- What it does: closes the upper rear of a delivery robot's shell, hides a camera that looks out through it, and carries a whip aerial.
- Datum, mm: x to the rear from the middle axle, z up from the floor, y from the centre line.
- Edges it meets: the roof lid ends at x 208 and moves; the tail panel's top edge is at z 444.5; the flank rims end at y ±156.
- Its face follows the side profile (x, z) (213, 585), (255, 574), (293, 551), (329, 514), (351, 478), (359, 443). Like its neighbours it stands 1 outside this at the flanks and 11 at the middle.
- Rear camera at y 0, z 490.
- Aerial: 21 g, M6 x 0.75 stud with a sealing washer. Its foot stands on the outer face at x 285, z 566, y 90, which is 7.7 square out from the side profile's point (281, 560).
- Four mounting blocks at y ±132 reach its inside near (247, 577) and (354, 466).
- Rain, sun, -10 to 40 °C.
- Quantity: 100 a year.

The camera needs a clear wall, and the aerial needs one that won't crack round its stud when the whip is knocked. Tinted polycarbonate gives both, and hides what lies behind.

The panel turns from the roof down to the tail and is crowned across, so it is vacuum formed from 3 mm sheet. At 100 a year a forming tool is the only tooling worth paying for.

It is trimmed square. The gap to the moving lid is 1.5 mm; the fixed seams at flanks and tail are 0.5 mm.

The aerial's hole is 6.5 mm, drilled square to the curved face so that the sealing washer lies flat. It is the only hole. The mounting blocks are bonded to the inside, so no other screw lets rain in.

The part in build123d (millimetres):

```python
"""Rear glass."""

import functools
from build123d import *

PROFILE = [(-205, 153), (-262, 157), (-297, 174), (-322, 207), (-338, 246), (-342, 290), (-335, 360), (-323, 435), (-306, 496), (-282, 531),
           (-245, 551), (-172, 566), (-80, 577), (38, 584), (158, 587), (213, 585), (255, 574), (293, 551), (329, 514), (351, 478), (359, 443),
           (357, 375), (350, 305), (337, 262), (292, 217), (242, 187), (187, 168), (110, 157), (0, 153), (-100, 152)]
RIM_Y = 156
SEAM = 0.5
BAND_Y, BAND_PROUD, BAND_CROWN = RIM_Y - SEAM, 1, 10
PANEL_WALL = 3
LID_TO = 208
LID_GAP = 1.5
REAR_GLASS_Z = 445
MAST_FOOT = (281, 560)
MAST_Y = 90
MAST_HOLE = 6.5


def block(x0, x1, y0, y1, z0, z1):
    return Solid.make_box(x1 - x0, y1 - y0, z1 - z0, Plane((x0, y0, z0)))


def port(plane, d):
    """A hole square through a wall, at one of its tangent planes."""
    return Solid.make_cylinder(d / 2, 9, plane.offset(-6))


def ports(planes, d):
    add([port(plane, d) for plane in planes], mode=Mode.SUBTRACT)


@functools.cache
def profile():
    return Edge.make_spline([Vector(x, 0, z) for x, z in PROFILE], periodic=True)


@functools.cache
def on_profile(t):
    """A point of the side profile, and the way out from it."""
    way = profile().tangent_at(t)
    return profile().position_at(t), Vector(-way.Z, 0, way.X)


@functools.cache
def stations(count=60):
    return [on_profile(k / count) for k in range(count)]


def ring(y, proud):
    """The side profile at y, grown by proud."""
    points = [at + out * proud + Vector(0, y, 0) for at, out in stations()]
    return Wire([Edge.make_spline(points, periodic=True, parameters=list(range(len(points) + 1)))])


def band_proud(y, depth=0):
    return BAND_PROUD + BAND_CROWN * (1 - (y / BAND_Y) ** 2) - depth


@functools.cache
def band_body(depth):
    """The crowned band between the flanks: nose, roof and tail."""
    return Solid.make_loft([ring(y, band_proud(y, depth)) for y in (-180 - depth, 0, 180 + depth)])


@functools.cache
def along_profile(x, z):
    """How far round the profile its nearest point to (x, z) lies."""
    t = min(range(len(stations())), key=lambda k: (stations()[k][0] - Vector(x, 0, z)).length) / len(stations())
    for _ in range(3):
        t = (t + (Vector(x, 0, z) - profile().position_at(t)).dot(profile().tangent_at(t)) / profile().length) % 1
    return t


def band_plane(t, y, depth=0):
    """The tangent plane of the band: z points out of it, x along the profile."""
    at, out = on_profile(t)
    return Plane(at + out * band_proud(y, depth) + Vector(0, y, 0), (out.Z, 0, -out.X), out + Vector(0, 2 * BAND_CROWN * y / BAND_Y**2, 0))


def on_band(spot, y):
    return band_plane(along_profile(*spot), y)


def band_panel(x0, x1, z0, z1, y=BAND_Y):
    add(block(x0, x1, -y, y, z0, z1))
    add(band_body(0), mode=Mode.INTERSECT)
    add(band_body(PANEL_WALL), mode=Mode.SUBTRACT)


with BuildPart() as glass:
    band_panel(LID_TO + LID_GAP, 400, REAR_GLASS_Z, 700)
    ports([on_band(MAST_FOOT, MAST_Y)], MAST_HOLE)

result = glass.part
```
